- Holds a flame-cutting torch on a tilting disc, and must tip off when the nozzle is struck. 20 a year.
- Datum: the torch axis where the tilt axis crosses it; z up the torch, y toward the disc.
- Torch: 24 mm barrel. The underside of its collar must rest at z = 54 mm. It must come out without disturbing the sensor.
- The disc's face is at y = 31 mm. Three 8 mm balls in it, centred at y = 32 mm, lie at (x, z) = (±27, 46) and (0, −38).
- Four 6 mm shoulder screws stand on the disc at x = ±24, z = −24 and 34 mm. Each carries a spring of 12.5 mm diameter, set to 98 N, whose inner end bears at y = 23 mm.
- A flat switch, 40 x 10 x 6 mm, must lie 0.4 mm from the disc at x = 0, z = 21 mm. Two M3 screws at x = −9 and 5 mm hold it, and its cable leaves from its back at x = −17 mm.
- A distance sensor (M3 at x = ±18, z = 6) and its box (M4 at x = ±30, z = 20) mount on the front, at y = −17 mm.
- Radiant heat and spatter.

Everything here has to hold one position relative to the barrel, so the clamp is one block of 6061-T6, milled to 70 x 47 x 108 mm. Its top at z = 54 mm is the collar's seat.

The barrel bore runs the full length. Only the lowest 17 mm of the front is cut away, for a separate cap with two M5 screws. That pinches the barrel below the sensor, which can stay on.

The rear face stops 1 mm short of the disc, so only the balls touch, in 45° cones that bring the clamp back to one place. Spring bores of 15 mm end on a 7 mm floor. The holes through it are 9 mm for 6 mm screws, which gives the clamp room to tip.

A pocket 5.4 mm deep sets the switch at its 0.4 mm gap, and a hole leads its cable to the front.

The part in CadQuery (millimetres):

```python
"""Torch clamp."""

import math
import cadquery as cq

PITCH = {3: 0.5, 4: 0.7, 5: 0.8, 6: 1, 8: 1.25}
CLEAR = {3: 3.4, 4: 4.5, 5: 5.5, 6: 6.6, 8: 9}
LEAD_IN = 0.5
DISC_Y = 31
CLAMP_W, CLAMP_L, CLAMP_FRONT, CLAMP_BACK, CLAMP_SLIT, CAP_H, CAP_SCREWS = 70, 108, -17, 30, 1.5, 17, [(-25, -45), (25, -45)]
BALL_D, BALL_SUNK, BALL_PILOT, BALLS_AT = 8, 1, 4.5, [(-27, 46), (27, 46), (0, -38)]
BREAK_AT = [(x, z) for x in (-24, 24) for z in (-24, 34)]
BREAK_BORE = 15
BREAK_PLAY = 9
BREAK_FLOOR = 23
CRASH_SWITCH, CRASH_POCKET, CRASH_Z, CRASH_SCREWS, CRASH_LEAD_X = (40, 10, 6), (44, 12), 21, (-9, 5), -17
CRASH_GAP = 0.4  # from the switch to the disc, whose aluminium it senses only close by
SCANNER_SCREWS = (30, 20)
SENSOR_Z = 6
SENSOR_SCREWS = 18
TORCH_D = 24


def front(y):
    """A workplane at this y that faces the front; its points are x and z."""
    return cq.Workplane("XZ", origin=(0, y, 0))


def back(y):
    """A workplane at this y that faces the back; its points are z and x."""
    return cq.Workplane("ZX", origin=(0, y, 0))


def tapped(body, plane, points, size, depth):
    """A blind thread, with its core hole three pitches deeper."""
    return (
        body.copyWorkplane(plane).pushPoints(points).hole(size, depth)
        .copyWorkplane(plane).pushPoints(points)
        .hole(round(size - PITCH[size], 1), depth + 3 * PITCH[size])
    )


CRASH_FLOOR = DISC_Y - CRASH_GAP - CRASH_SWITCH[2]

cone = BALL_D / math.sqrt(2) - (DISC_Y + BALL_SUNK - CLAMP_BACK)  # the radius of a ball's seat at its mouth

clamp = (
    cq.Workplane(origin=(0, CLAMP_FRONT, 0))
    .box(CLAMP_W, CLAMP_BACK - CLAMP_FRONT, CLAMP_L, centered=(True, False, True))
    .copyWorkplane(cq.Workplane(origin=(0, 0, CLAMP_L / 2)))
    .pushPoints([(0, 0)])
    .cskHole(TORCH_D + 0.05, TORCH_D + 0.05 + 2 * LEAD_IN, 90)
)
clamp = clamp.cut(
    cq.Workplane(origin=(0, CLAMP_FRONT, -CLAMP_L / 2))
    .box(CLAMP_W, CLAMP_SLIT / 2 - CLAMP_FRONT, CAP_H, centered=(True, False, False))
)
clamp = tapped(clamp, front(CLAMP_SLIT / 2), CAP_SCREWS, 5, 15)
clamp = tapped(clamp, front(CLAMP_FRONT), [(s * SCANNER_SCREWS[0], SCANNER_SCREWS[1]) for s in (-1, 1)], 4, 11)
clamp = tapped(clamp, front(CLAMP_FRONT), [(s * SENSOR_SCREWS, SENSOR_Z) for s in (-1, 1)], 3, 7)
clamp = (
    clamp.copyWorkplane(front(CLAMP_FRONT))
    .pushPoints(BREAK_AT).hole(BREAK_BORE, BREAK_FLOOR - CLAMP_FRONT)  # the breakaway
    .copyWorkplane(front(CLAMP_FRONT))
    .pushPoints(BREAK_AT).hole(BREAK_PLAY)
    .copyWorkplane(back(CLAMP_BACK))
    .pushPoints([(z, x) for x, z in BALLS_AT]).cskHole(BALL_PILOT, 2 * cone, 90, 4)
)
clamp = clamp.cut(
    front(CLAMP_BACK)
    .center(0, CRASH_Z)
    .rect(*CRASH_POCKET)
    .extrude(CLAMP_BACK - CRASH_FLOOR)
    .edges("|Y")
    .fillet(4.5)
)
clamp = tapped(clamp, back(CRASH_FLOOR), [(CRASH_Z, x) for x in CRASH_SCREWS], 3, 6.5)
clamp = (
    clamp.copyWorkplane(back(CRASH_FLOOR))
    .pushPoints([(CRASH_Z, CRASH_LEAD_X)])
    .hole(CLEAR[4], CRASH_FLOOR - CLAMP_FRONT)
)

result = clamp
```
